A laboratory instrument carries its maker's mark on the sloping front panel, to the right of the keypad. This part is the piece that bears the mark.

- The panel is flat, powder-coated sheet at 45°, 83 mm high between its bends.
- The mark's centre lies halfway up the slope, 39.7 mm from the panel's right edge.
- The panel has no holes there and should get none.
- The mark must be easy to see from a standing operator's place, and must not catch sleeves or wiping cloths.
- It carries no load except rubbing by hands and mild cleaner.

One per instrument, 60 a year.

With no holes allowed, the badge has to be glued, so it wants a flat back and little weight. A 28 mm square of 1.5 mm aluminium gives 780 mm² of adhesive for about 3 g. It leaves 25.7 mm to the panel's edge and 27.5 mm to the bends above and below, so it reads as a separate mark on the slope.

A plain square can be laser-cut from sheet without any tool. Its corners are rounded to 1.5 mm. It is small enough to tumble, which takes the sharp edge off where a cloth would catch. Left bare, the metal stands out from the painted panel, and mild cleaner doesn't harm it.

A blank square would catch the eye but name no maker, so the mark is engraved in its front, within the middle 24 mm and 0.2 mm deep, and filled with black paint. This is done after tumbling, which would blur the mark's edges and wear the paint. The paint lies below the surface that hands and cloths rub. The engraver works from the maker's own artwork, which goes out with the order; the program builds the plate alone.

CAD program (CadQuery, mm):

```python
"""Badge."""

import cadquery as cq

BADGE = (28, 28)
BADGE_T = 1.5

# the maker's mark is engraved in the upper face from its artwork, 0.2 deep
badge = (
    cq.Workplane("XY")
    .box(*BADGE, BADGE_T, centered=(True, True, False))
    .edges("|Z")
    .fillet(1.5)
)

result = badge
```
